- Carries the left side of a delivery robot's powered lid, which opens by 85°.
- Datum: the hinge axis; y rearward, z up, lid shut.
- Hinge pin: 16 mm, with two flats 10 apart that are 4.46 long and end with the pin, 184.7 from the robot's centre plane. That is 0.3 short of the arm's outer face, so that an M6 screw and a washer on the pin's end clamp the arm. The arm must drop on from above.
- A fixed cover hides the hinge. Its rear edge ends at y = 47, z = 35 to 39, and the soft seal under it at y = 54, z = 34 to 36, at most 65 from the axis.
- The cargo tub's rim comes within 82 of the axis, at y = 80, z = -20.
- Lid: underside at z = 32.5 at y = 100, falling 1.1° rearward, free from there to y = 220. An inner skin lies below z = -8 under the arm; further in it rises as a dome, whose side stands 158 from the robot's centre plane at its foot and 145 at z = 27.
- A cross tube, 19 mm, is joined to the inner face at y = 90, z = 10.
- A spring post, M5, at y = -42, z = 0 takes 88 N downward.
- Motor torque: up to 13.5 N m.
- Outdoors. 300 a year.

The arm must get from a hidden hinge to the lid without hitting the cover's edge, so it goes round underneath. Its neck is an arc about the hinge axis, between radii of 66 and 79 mm. It therefore keeps the same gap all the way: 1 mm to the cover's seal and 3 mm to the tub's rim. The seal is soft; if the neck brushes it, trim a millimetre off its end there. The strut from the hub meets the neck 57° below the horizontal; with the lid open by 85° it stands at 28°, still under the cover's edge.

I cut it from 4.76 mm stainless 304, which can be welded to the tube and needs no paint. The neck is 13 mm wide. If the lid sticks as it opens, the neck bears the motor's 13.5 N m and the spring's 3.7 N m (88 N at 42 mm) together and sees 128 MPa, under two thirds of its yield. The fork's flats see about 117.

One bend makes a flange 30 mm wide and 98 long, tilted with the lid, which spreads the load over the bond. The fork opens downward, so the lid drops onto its pins. A tail reaches forward to the spring's post.

The part in FreeCAD (millimetres):

```python
"""Left hinge arm, in the robot's coordinates: x to its left from the centre plane, y rearward, z up from the ground. The hinge axis, the brief's datum, lies at y = -125, z = 516."""

import math
import FreeCAD as App
import Part
from FreeCAD import Vector

BOND = 0.1  # adhesive line
WALL = 3.5
SEAM_Y = -78
TOP_Z = 555
LID_FALL = 1.1
LID_PANEL_DEPTH = 2
THICK = 4.76
THICK_R = 5
HINGE_Y = -125
HINGE_Z = 516
ARM_X, ARM_R, ARM_HUB, ARM_FLANGE_Y, HINGE_D, HINGE_FLATS = 185, (66, 79), 22, (112, 210), 16, 10
ARM_TAIL = 42
TAIL_R = 7
LID_UNDER = TOP_Z - LID_PANEL_DEPTH - WALL - BOND


def lid_slope(shape):
    """The shape turned with the lid, whose top falls toward the rear."""
    return shape.rotated(Vector(0, SEAM_Y, TOP_Z), Vector(1, 0, 0), -LID_FALL)


def sin(angle):
    return math.sin(math.radians(angle))


def cos(angle):
    return math.cos(math.radians(angle))


def polar(radius, angle):
    return radius * cos(angle), radius * sin(angle)


def outline(*corners):
    """A polygon whose corners (x, y) or (x, y, radius) are rounded where they name a radius."""
    edges, ends = [], []
    points = [Vector(c[0], c[1], 0) for c in corners]
    for i, corner in enumerate(corners):
        point = points[i]
        if len(corner) == 2:
            ends.append((point, point))
            continue
        radius = corner[2]
        back = (points[i - 1] - point).normalize()
        ahead = (points[(i + 1) % len(points)] - point).normalize()
        half = back.getAngle(ahead) / 2
        first = point + back * (radius / math.tan(half))
        last = point + ahead * (radius / math.tan(half))
        middle = point + (back + ahead).normalize() * (radius / math.sin(half) - radius)
        edges.append(Part.Arc(first, middle, last).toShape())
        ends.append((first, last))
    for a, b in zip(ends, ends[1:] + ends[:1]):
        edges.append(Part.LineSegment(a[1], b[0]).toShape())
    return Part.Face(Part.Wire(Part.sortEdges(edges)[0]))


def plate(*corners):
    """An outline as thick as the arm."""
    return outline(*corners).extrude(Vector(0, 0, THICK))


def disc(radius, x=0, y=0):
    return Part.makeCylinder(radius, THICK, Vector(x, y, 0))


ARM_FOLD = THICK + THICK_R

fork, top, (inner, outer), (start, end) = HINGE_FLATS / 2 + 0.05, LID_UNDER - ARM_FOLD - HINGE_Z, ARM_R, ARM_FLANGE_Y

# The bent flange, drawn with x and z as its axes and extruded forward
flange = outline(
    (ARM_X, LID_UNDER - 14),
    (ARM_X, LID_UNDER, ARM_FOLD),
    (ARM_X - 30, LID_UNDER),
    (ARM_X - 30, LID_UNDER - THICK),
    (ARM_X - THICK, LID_UNDER - THICK, THICK_R),
    (ARM_X - THICK, LID_UNDER - 14),
).extrude(Vector(0, 0, end - start))
flange = flange.transformed(App.Placement(Vector(0, HINGE_Y + end, 0), App.Rotation(Vector(1, 0, 0), 90)).toMatrix())

# The web, drawn flat about the hinge axis
web = disc(outer).cut(disc(inner))
web = web.common(plate((0, 0), polar(120, -78), (120, top), (30, top)))
web = web.multiFuse([
    plate((8, 0), (8, -16), polar(outer, -78), polar(inner + 2, -57), (ARM_HUB - 1, 2)),
    plate((inner + 2, top), (inner + 2, -4), (end + 5, -4, 6), (end + 5, top)),
    disc(ARM_HUB),
    plate((-12, -14), (-12, 14), (-ARM_TAIL - TAIL_R, TAIL_R, TAIL_R - 1), (-ARM_TAIL - TAIL_R, -TAIL_R, TAIL_R - 1)),
]).removeSplitter()
web = web.cut(disc(2.5, -ARM_TAIL, 0))  # M5
web = web.cut(Part.makeBox(2 * fork, HINGE_D / 2 + 0.2 + ARM_HUB + 4, THICK, Vector(-fork, -ARM_HUB - 4, 0)))

# Stand the web up: its x runs rearward, its y up
upright = App.Placement(Vector(ARM_X - THICK, HINGE_Y, HINGE_Z), App.Rotation(Vector(1, 1, 1), 120))
arm = web.transformed(upright.toMatrix())
arm = arm.cut(lid_slope(Part.makeBox(100, 400, 60, Vector(ARM_X - 50, -250, LID_UNDER - ARM_FOLD))))
arm = arm.fuse(lid_slope(flange)).removeSplitter()

result = arm
Part.show(result)
```
